Under the nose of a spray drone this piece ties together the undersides of two corner blocks, whose inner faces stand 176 mm apart, and carries electronics; 600 a year are needed, for use in spray mist. From a datum midway between the blocks, x aft and y sideways, each block takes M4 screws at (-38, 96), (-29, 150) and (67, 96) and a landing leg's M6 screws at (44, 96) and (55, 149), mirrored on the other side, while rotor lift pulls the sides apart with 2.7 kN. It also holds a circuit board on four M3 standoffs at x -109 and -57, y ±43, a converter on M3 screws at (34, ±42), a camera on M3 screws at (-122, ±12) and the nose shell by four screws at x -100 and 58, y ±58, and a bundle of leads must pass between board and converter, kept off the metal by a rubber grommet strip.

The piece is a flat tie with many holes, so I laser cut it from 3 mm aluminium 6061-T6 and anodise it against the spray. Just inside the blocks it is 122 mm wide, and 2,700 N / (122 × 3) is only 7 MPa. Further in, the window for the leads lies in the pull's path. If the 81 mm behind it carried everything, that would be 2,700 / (81 × 3) = 11 MPa, and 17 MPa of bending because that strip's middle lies 20.5 mm aft of the blocks' middle: 28 MPa in all, where 6061-T6 yields at about 240. Strength therefore doesn't set the thickness; 3 mm gives the converter's M3 threads six turns in the sheet itself, with no nuts.

The outline follows the blocks at the sides, so that every screw has metal round it. A narrower tongue runs forward to x -136 to carry the board and the camera. The leads pass through a window 30 x 96 mm with 8 mm corners, placed between board and converter. Its edge takes 240 mm of grommet strip for 3 mm sheet, which must be on before the leads go through. There is also a 30 mm hole under the board. Only the two converter holes are tapped, in a jig; all the others are cut to size by the laser.

The model, in OpenSCAD:

```openscad
// Front lower deck.

$fn = 96;

PITCH_D = 3;  // ISO metric coarse thread, plain at its major diameter
CLEAR_3 = 3.4;  // ISO 273 medium
CLEAR_4 = 4.5;
CLEAR_6 = 6.6;

function grid(xs, ys) = [for (x = xs, y = ys) [x, y]];

// An outline from its half at +y.
function both(half) = concat(half, [for (i = [len(half) - 1 : -1 : 0]) [half[i].x, -half[i].y, half[i][2]]]);

function rect(x0, x1, y0, y1, r = 0) = [[x0, y0, r], [x1, y0, r], [x1, y1, r], [x0, y1, r]];

function unit(v) = v / norm(v);

TILT = 7;
RAIL_OUT = 140;
BLOCK_H = 58;
DECK_T = 3;
DECK_OUT = BLOCK_H / 2 + DECK_T;
DECK_AT = [-402, 0, 546.5];
SWEEP = 20;
OUT = 106;
RAIL_X = 75;
BARREL_D = 66;
BARREL_L = 78;

// Where the barrel meets the right-hand corner block, in the deck's frame; x along the arm.
function on_seat(x, y) =
    let (a = 90 + SWEEP, along = OUT - BARREL_L + x)
    [along * cos(a) - y * sin(a), RAIL_OUT + along * sin(a) + y * cos(a)];

LEG_D = 25;
LEG_Y = 192;
LEG_LEAN = 7.5;
HOOP = [[-386, 462], [-534, 178]];  // the front leg
SOCKET_SCREWS = [[-12, -27], [-12, 27]];

// A point of the right-hand hoop, in the deck's frame.
function hoop_point(p) =
    let (a = 90 + LEG_LEAN,
         q = [p.x, LEG_Y + p.y * cos(a), LEG_D / 2 + p.y * sin(a)] - DECK_AT)
    [q.x * cos(TILT) + q.z * sin(TILT), q.y, q.z * cos(TILT) - q.x * sin(TILT)];

// Screws around the place where the leg's axis meets the underside of the deck; x the way the leg leans.
function leg_screws() =
    let (top = hoop_point(HOOP[0]),
         down = hoop_point(HOOP[1]) - top,
         foot = top - down * (DECK_OUT + top.z) / down.z,
         lean = unit([down.x, down.y]))
    [for (s = SOCKET_SCREWS) [foot.x, foot.y] + s.x * lean + s.y * [lean.y, -lean.x]];

FACE = BARREL_D / 2;
BLOCK = [[-47, 146, 6], concat(on_seat(0, FACE), 0), concat(on_seat(0, -FACE), 0), [62, 158, 8], [RAIL_X, 144, 3]];
LOWER_SCREWS = [[-38, 96], on_seat(-9, 24), [67, 96]];
DECK_WINDOW = rect(-36, -6, -48, 48, 8);
DECK_NOSE = [[-136, 24, 6], [-112, 70, 8], [-47, 78, 6]];
FLOOR_POSTS = grid([-100, 58], [-58, 58]);
CAMERA_SCREWS = [[-122, -12], [-122, 12]];
SPRAY_POSTS = grid([-109, -57], [-43, 43]);
POWER_SCREWS = grid([34], [-42, 42]);

ARC_STEPS = 24;

// A corner [x, y, radius] of a closed outline as the points of its arc; a sharp one as one point.
function corner(before, here, after) =
    let (p = [here.x, here.y], r = here[2])
    r == 0 ? [p] :
    let (a = unit([before.x, before.y] - p),
         b = unit([after.x, after.y] - p),
         half = acos(a * b) / 2,
         inward = unit(a + b),
         centre = p + inward * r / sin(half),
         middle = atan2(-inward.y, -inward.x),
         swing = -sign(cross(a, b)) * (90 - half))
    [for (i = [0 : ARC_STEPS])
        let (t = middle + swing * (2 * i / ARC_STEPS - 1))
        centre + r * [cos(t), sin(t)]];

module outline(points) {
    n = len(points);
    polygon([for (i = [0 : n - 1])
        each corner(points[(i + n - 1) % n], points[i], points[(i + 1) % n])]);
}

module holes(places, d) {
    for (p = places)
        translate(p)
            circle(d = d);
}

// Round holes on both sides of the deck.
module side_holes(places, d) {
    holes(places, d);
    mirror([0, 1])
        holes(places, d);
}

linear_extrude(DECK_T)
    difference() {
        outline(both(concat(DECK_NOSE, BLOCK)));
        outline(DECK_WINDOW);
        side_holes(LOWER_SCREWS, CLEAR_4);
        side_holes(leg_screws(), CLEAR_6);
        holes(FLOOR_POSTS, CLEAR_4);
        holes(CAMERA_SCREWS, CLEAR_3);
        holes(SPRAY_POSTS, 4.2);
        holes([[-83, 0]], 30);
        holes(POWER_SCREWS, PITCH_D);
    }
```
